This is the inner frame of a robot's control box, which rides on a carriage that brakes at 8 m/s². From the box's lower front left corner (x right, y back, z up), the box is 135 x 516 x 228 mm.

- Cover: 1.5 mm sheet over front, top, back and right side. The top corners have radii of 40 mm in front and 200 mm at the back. M4 screws enter front and back at x = 30 and 105, z = 19.
- Stand below: M6 threads at (22, 88), (72, 88), (22, 276), (72, 276) and (22, 451).
- Left side: a 3.2 kg controller centred at y = 184, z = 140, with M4 screws at 191 x 136 mm and a 120 mm fan outside it; a circuit board centred at y = 373, z = 126, with an air outlet behind it.
- Cables enter on the left at z = 36, from y = 92 to 256 and 308 to 492.
- Supply, filter and contactors stand on the floor, with a cable clamp centred at (35.5, 220) and, at the right edge, an entry block for more cables centred at (126.5, 173).
- Two M4 earth studs stand on the inside of the left wall, at y = 461, z = 66 and at y = 302, z = 208.

Build 300 a year.

One bent plate can be floor, left wall and fixing for the cover. I use 4.76 mm S235: thick enough to tap M3, M4 and earth threads straight into it, with about 6.8 turns for M4, so no nuts are needed behind the wall.

The wall is bent up along the left. Two tabs, 28 mm high, are bent up in front and behind to take the cover's M4 screws. They start 16 mm in from the left, clear of the wall's bend. They measure 511.96 mm over their outsides, which leaves 0.5 mm at each end: at 512.96 mm, exactly the cover's inside, paint and bending tolerance could keep the cover from going on. The rear tab's bend rises 0.3 mm under the filter's back edge, so an M4 washer, 0.8 mm thick, goes under each of the filter's two lugs. Above its own bend the wall widens again and follows the cover's curve with a gap of 0.5 mm.

The wall has a 112 mm hole for the fan, so air goes straight into the controller, and two outlets of 40 x 90 mm behind the board. Two slots, 26 mm high, take split cable entries.

All openings are laser-cut in the flat. That suits 300 a year and lets a changed unit be fitted without new tools.

CAD program (build123d, mm):

```python
"""Box chassis."""

import math
from dataclasses import dataclass
from functools import cache
from build123d import *

SHEET, TRAY, CHASSIS = 1.52, 2.28, 4.76
PLATE_6 = 6.35
PLATE_19 = 19.05
PLATE_25 = 25.4
BEND_R = {SHEET: 2, TRAY: 2.5, CHASSIS: 5, PLATE_6: 8}
PITCH = {3: 0.5, 4: 0.7, 5: 0.8, 6: 1, 8: 1.25, 10: 1.5, 12: 1.75, 16: 2}
CLEARANCE = {3: 3.4, 4: 4.5, 5: 5.5, 6: 6.6, 8: 9, 10: 11, 12: 13.5, 16: 17.5}
COUNTERBORE = {4: 8, 5: 10, 6: 11, 8: 15, 10: 18}
CAP, BUTTON, SUNK = "ISO4762", "ISO7380", "ISO10642"
HEADS = {CAP: {3: (5.5, 3), 4: (7, 4), 5: (8.5, 5), 6: (10, 6), 8: (13, 8), 10: (16, 10), 16: (24, 16)},
         BUTTON: {3: (5.7, 1.65), 4: (7.6, 2.2), 5: (9.5, 2.75), 6: (10.5, 3.3), 8: (14, 4.4), 10: (17.5, 5.5)},
         SUNK: {6: (13.44, 3.72)}}
SEAT_STOCK = 2


@dataclass(frozen=True)
class Guide:
    """A profile rail and its ball block, to ISO 12090."""
    width: float
    height: float
    waist: float
    pitch: float
    screw: int
    hole: float
    head: float
    sink: float
    top: float
    gap: float
    block_w: float
    body_w: float
    flange: float
    block_l: float
    steel_l: float
    along: float
    across: float
    thread: int
    deep: float
    port: float


GUIDE_30 = Guide(28, 26, 20.5, 80, 8, 9, 14, 12, 42, 6, 90, 58, 16, 97.4, 70, 52, 72, 10, 16, 33.5)
GUIDE_25 = Guide(23, 22, 16.6, 60, 6, 7, 11, 9, 40, 5.5, 48, 48, 10, 104.6, 78.6, 50, 35, 6, 8, 34)
BEAM_W = 203.2
BEAM_H = 152.4
PAD_T = 6
BEAM_Z, BEAM_Y = 353, PAD_T + BEAM_W / 2
BEAM_TOP = BEAM_Z + BEAM_H
PEDESTAL_W = 160
DECK_Z = BEAM_TOP + PAD_T + GUIDE_30.top - SEAT_STOCK
DECK_TOP = DECK_Z + PLATE_25
CROSS_H = 143
SADDLE_TOP = DECK_TOP + PLATE_19
SADDLE_SEAT = SADDLE_TOP - SEAT_STOCK
CROSS_Z = SADDLE_SEAT + GUIDE_25.top
BOX_X, BOX_Y, BOX_Z, BOX_FRONT_R, BOX_REAR_R = (-180, -45), (284, 800), (792, 1020), 40, 200
BOX_FLOOR, BOX_WALL = BOX_Z[0] + CHASSIS, BOX_X[0] + CHASSIS
ENTRY_Z, ENTRY_H, ENTRY_SLOTS, MOTOR_NOTCH_Y = 824, 26, ((376, 540), (592, 776)), (418, 496)
CONTROLLER_SIZE, CONTROLLER_AT = (105, 205, 125), (468, 932)
FAN_T = 25
FAN_HOLES = 105
FAN_WAY = 112
AIR_FILTER_T = 11
BOARD_AT = (657, 918)
BOARD_HOLES = [(side * x, row * y) for x, y, sides in ((70, 40, (-1, 1)), (0, 22, (1,))) for side in sides for row in (-1, 1)]
SUPPLY_SIZE, SUPPLY_AT = (30, 129, 97), (-67, 660)
CONTACTOR_SIZE, CONTACTOR_AT = (45, 45, 57), ((-113, 622), (-113, 692))
FILTER_SIZE = (60, 44, 40)
FILTER_AT = (-105, 768)
CABLE_GRIP_SIZE, CABLE_GRIP_AT = (24, 10, 15), (-144.5, 504)
ENTRY_BLOCK_SIZE = (12, 86, 57)
VENT, VENT_PITCH = (40, 90), 52  # the fan's air leaves behind the board, through a second filter
FOOT_T, FOOT_OUT = 3.5, 5.5  # the lugs of these units
ARM_Y = -233
ARM_D = 76
ARM_FRONT = ARM_Y - ARM_D / 2
CROSS_TOP = CROSS_Z + CROSS_H
PEDESTAL_BACK = BEAM_Y + PEDESTAL_W / 2
JUNCTION_IN = PEDESTAL_BACK + SHEET
LID_PILLAR_L = 135
LID_Y = JUNCTION_IN + LID_PILLAR_L
EARTH_AT = (868, 216)
LID_EARTH_AT = (800, 300)
BOX_EARTH_AT = (745, 858)
WAYS = {"+x": (1, 0, 0), "-x": (-1, 0, 0), "+y": (0, 1, 0), "-y": (0, -1, 0), "+z": (0, 0, 1), "-z": (0, 0, -1)}
HIGH = (Align.CENTER, Align.CENTER, Align.MAX)


def place(origin, z="+z", x=None):
    """A piece's origin, and the ways that its own z and x point."""
    return Location(Plane(origin, x_dir=WAYS[x or ("+y" if z[1] == "x" else "+x")], z_dir=WAYS[z]))


def facing(way, level, points):
    """Places on the plane at `level` that looks that way; points give the other two coordinates."""
    k = "xyz".index(way[1])
    return [place((*p[:k], level, *p[k:]), way) for p in points]


def within(parents, z, points, flip=False):
    """The same points at height z in each of several pieces."""
    return [parent * Pos(x, y, z) * Rot(180 * flip, 0, 0) for parent in parents for x, y in points]


def grid(across, up, at=(0, 0)):
    return [(at[0] + i * across / 2, at[1] + j * up / 2) for i in (-1, 1) for j in (-1, 1)]


BOX = place((BOX_X[0], BOX_Y[0], BOX_Z[0]))
CONTROLLER, BOARD_SEAT = facing("+x", BOX_WALL, (CONTROLLER_AT, BOARD_AT))
BOX_FAN, BOX_VENT = facing("-x", BOX_X[0], (CONTROLLER_AT, BOARD_AT))
AIR_FILTERS = [BOX_FAN * Pos(0, 0, FAN_T), BOX_VENT]
SUPPLY, MAINS_FILTER, *CONTACTORS = (place((*at, BOX_FLOOR)) for at in (SUPPLY_AT, FILTER_AT, *CONTACTOR_AT))
STANDOFFS = within([BOARD_SEAT], 0, BOARD_HOLES)
EARTH_STUDS = {"pedestal": facing("+y", JUNCTION_IN, [EARTH_AT])[0], "junction lid": facing("-y", LID_Y, [LID_EARTH_AT])[0],
               "chassis": place((BOX_WALL, *BOX_EARTH_AT), "+x"), "chassis top": place((BOX_WALL, 586, 1000), "+x"), "box cover": place((-128, 588, BOX_Z[1] - SHEET), "-z"),
               "deck": place((-284, 285, DECK_TOP)), "crosswise beam": place((-168, 180, CROSS_TOP)),
               "head": place((-168, -22, CROSS_TOP)), "second stage": place((-154, ARM_FRONT - PLATE_19, 1396), "-y")}
ENTRIES = [place((BOX_X[0], sum(ys) / 2, ENTRY_Z + 4), "-x", "+y") for ys in ENTRY_SLOTS]
ENTRY_BLOCK = place((BOX_X[1] - SHEET - 1 - ENTRY_BLOCK_SIZE[0] / 2, sum(MOTOR_NOTCH_Y) / 2, BOX_FLOOR))
CABLE_GRIP = place((*CABLE_GRIP_AT, BOX_FLOOR))


@dataclass(frozen=True)
class Screws:
    """Screws of one size. A seat lies under a head and looks away from the shank; grip is what the screw passes before its thread."""
    name: str
    standard: str
    d: int
    length: int
    grip: float
    seats: list

    def placed(self):
        return [seat * make_screw(self.standard, self.d, self.length) for seat in self.seats]


def lugs(size, along):
    """The two screw holes of a unit that stands on lugs, along its x (0) or y (1)."""
    return [(side * (size[0] / 2 + FOOT_OUT), 0) if along == 0 else (0, side * (size[1] / 2 + FOOT_OUT)) for side in (-1, 1)]


CONTROLLER_HOLES = grid(CONTROLLER_SIZE[1] - 14, CONTROLLER_SIZE[2] + 2 * FOOT_OUT)
BOX_TAB_X, BOX_TAB_Z = (-150, -75), BOX_Z[0] + 19
BOX_SCREWS = Screws("Box screw", BUTTON, 6, 12, CHASSIS, facing("+z", BOX_FLOOR, [(-158, 372), (-108, 372), (-108, 560), (-158, 560), (-158, 735)]))
BOX_COVER_SCREWS = Screws("Box cover screw", BUTTON, 4, 6, SHEET + 0.5, [seat for way, y in zip(("-y", "+y"), BOX_Y) for seat in facing(way, y, [(x, BOX_TAB_Z) for x in BOX_TAB_X])])
CONTROLLER_SCREWS = Screws("Controller screw", CAP, 4, 8, FOOT_T, within([CONTROLLER], FOOT_T, CONTROLLER_HOLES))
UNIT_SCREWS = Screws("Unit screw", CAP, 4, 8, FOOT_T, [*within([SUPPLY], FOOT_T, lugs(SUPPLY_SIZE, 1)), *within(CONTACTORS, FOOT_T, lugs(CONTACTOR_SIZE, 1)),
                                                       *within([MAINS_FILTER], FOOT_T, lugs(FILTER_SIZE, 0)),
                                                       *within([CABLE_GRIP], FOOT_T, lugs(CABLE_GRIP_SIZE, 0)), *within([ENTRY_BLOCK], FOOT_T, lugs(ENTRY_BLOCK_SIZE, 1))])
FAN_SCREWS = Screws("Fan screw", CAP, 4, 40, FAN_T + AIR_FILTER_T, within(AIR_FILTERS[:1], AIR_FILTER_T, grid(FAN_HOLES, FAN_HOLES)))
VENT_SCREWS = Screws("Vent screw", CAP, 4, 16, AIR_FILTER_T, within(AIR_FILTERS[1:], AIR_FILTER_T, grid(FAN_HOLES, FAN_HOLES)))


def bore(seats, own, d, start, end):
    """Holes of diameter d from `start` to `end` below each seat, in the piece that stands at `own`."""
    with Locations(*(own.inverse() * seat * Pos(0, 0, -start) for seat in seats)):
        Cylinder(d / 2, end - start, align=HIGH, mode=Mode.SUBTRACT)


def clearance(screws, own, sunk=False):
    """The screws' clearance holes, counterbored if the heads are sunk."""
    bore(screws.seats, own, CLEARANCE[screws.d], -0.5, screws.grip)
    if sunk:
        bore(screws.seats, own, COUNTERBORE[screws.d], -35, 0)


def thread(seats, own, d, start, depth):
    """Blind tapped holes; the drill goes three pitches deeper than the thread."""
    bore(seats, own, d, start, start + depth)
    bore(seats, own, round(d - PITCH[d] + 0.01, 1), start, start + depth + 3 * PITCH[d])


def tapped(screws, own, through=None):
    """The screws' tapped holes: blind, or through a wall of that thickness."""
    if through:
        bore(screws.seats, own, screws.d, screws.grip - 0.5, screws.grip + through + 0.5)
    else:
        thread(screws.seats, own, screws.d, screws.grip, math.ceil(screws.length - screws.grip + 1.5 * PITCH[screws.d]))


def earth_thread(name, own, through=None):
    """The M4 hole for an earth stud; its seat is masked from the paint."""
    if through:
        bore([EARTH_STUDS[name]], own, 4, 0, through)
    else:
        thread([EARTH_STUDS[name]], own, 4, 0, 8)


def outline(corners, plane=Plane.XY):
    """A polygon; a third number rounds that corner."""
    with BuildSketch(plane) as sketch:
        Polygon(*(c[:2] for c in corners), align=None)
        for x, y, radius in (c for c in corners if len(c) == 3):
            fillet(sketch.vertices().sort_by_distance((x, y, 0))[0], radius)
    return sketch.sketch


def rectangle(xs, ys, radius=0, plane=Plane.XY):
    return outline([(x, y, radius)[:3 if radius else 2] for x, y in ((xs[0], ys[0]), (xs[1], ys[0]), (xs[1], ys[1]), (xs[0], ys[1]))], plane)


def folded(corners, thickness, plane):
    """The section of a bent sheet that lies to the left of a line through the corners; a third number is a bend's own inside radius."""
    points = [Vector(*c[:2]) for c in corners]
    ways = [(b - a).normalized() for a, b in zip(points, points[1:])]
    lefts = [Vector(-way.Y, way.X) for way in ways]
    near, far = [corners[0]], [tuple(points[0] + lefts[0] * thickness)[:2]]
    for corner, point, before, after, way in zip(corners[1:-1], points[1:], lefts, lefts[1:], ways[1:]):
        inside = corner[2] if len(corner) == 3 else BEND_R[thickness]
        turns_left = before.dot(way) > 0
        near.append((*corner[:2], inside + thickness * turns_left))
        far.append((*tuple(point + (before + after) * (thickness / (1 + before.dot(after))))[:2], inside + thickness * (not turns_left)))
    return outline([*near, corners[-1], tuple(points[-1] + lefts[-1] * thickness)[:2], *far[::-1]], plane)


def turned(profile):
    """Half a section, as (radius, z), to revolve about z."""
    return outline(profile, Plane.XZ)


X = (1, 0, 0)
Y = (0, 1, 0)


def box_side(inset, low):
    """The control box seen from the side, `inset` inside its skin, from the height `low` up."""
    length, height = BOX_Y[1] - BOX_Y[0], BOX_Z[1] - BOX_Z[0]
    return [(length - inset, low), (length - inset, height - inset, BOX_REAR_R - inset), (inset, height - inset, BOX_FRONT_R - inset), (inset, low)]


@cache
def make_screw(standard, d, length):
    head, high = HEADS[standard][d]
    r, key = d / 2, {CAP: 0.8, BUTTON: 0.6, SUNK: 0.66}[standard] * d
    tip = [(0, -length), (r - 0.1 * d, -length), (r, 0.1 * d - length)]
    top = {CAP: [(r, 0), (head / 2, 0), (head / 2, 0.9 * high), (0.45 * head, high), (0, high)],
           BUTTON: [(r, 0), (head / 2, 0), (head / 2, 0.2 * high), (0.4 * head, 0.68 * high), (0.25 * head, high), (0, high)],
           SUNK: [(r, -high), (head / 2, 0), (0, 0)]}[standard]
    with BuildPart() as screw:
        revolve(turned(tip + top), Axis.Z)
        with BuildSketch(Plane.XY.offset(top[-1][1])):
            RegularPolygon(key / 2, 6, major_radius=False)
        extrude(amount=-0.55 * high, mode=Mode.SUBTRACT)
    return screw.part


width, length, height = BOX_X[1] - BOX_X[0], BOX_Y[1] - BOX_Y[0], BOX_Z[1] - BOX_Z[0]
relief = SHEET + CHASSIS + BEND_R[CHASSIS] + 2
with BuildPart() as chassis:
    extrude(folded([(0, height), (0, 0), (width - SHEET - 1, 0)], CHASSIS, Plane.XZ.offset(-relief)), length - 2 * relief, Y)
    extrude(rectangle((0, length), (relief, height), plane=Plane.YZ), CHASSIS, X)  # above its bend the wall reaches out to the cover
    extrude(outline(box_side(SHEET + 0.5, -1), Plane.YZ), width, X, mode=Mode.INTERSECT)
    extrude(folded([(SHEET + 0.5, 28), (SHEET + 0.5, 0), (length - SHEET - 0.5, 0), (length - SHEET - 0.5, 28)], CHASSIS, Plane.YZ.offset(16)), width - 16 - SHEET - 1, X)  # tabs for the cover, 0.5 inside it
    for (y0, y1), entry in zip(ENTRY_SLOTS, ENTRIES):
        with BuildSketch(Plane(BOX.inverse() * entry)):
            RectangleRounded(y1 - y0, ENTRY_H, 6)
        extrude(amount=-CHASSIS, mode=Mode.SUBTRACT)
    bore([BOX_FAN], BOX, FAN_WAY, 0, CHASSIS)
    with BuildSketch(Plane(BOX.inverse() * BOARD_SEAT)):
        with GridLocations(VENT_PITCH, 1, 2, 1):
            RectangleRounded(*VENT, 6)
    extrude(amount=-CHASSIS, mode=Mode.SUBTRACT)
    clearance(BOX_SCREWS, BOX)
    for screws in (CONTROLLER_SCREWS, UNIT_SCREWS, FAN_SCREWS, VENT_SCREWS, BOX_COVER_SCREWS):
        tapped(screws, BOX, CHASSIS)
    bore(STANDOFFS, BOX, 3, 0, CHASSIS)
    for stud in ("chassis", "chassis top"):
        earth_thread(stud, BOX, CHASSIS)

result = chassis.part
```
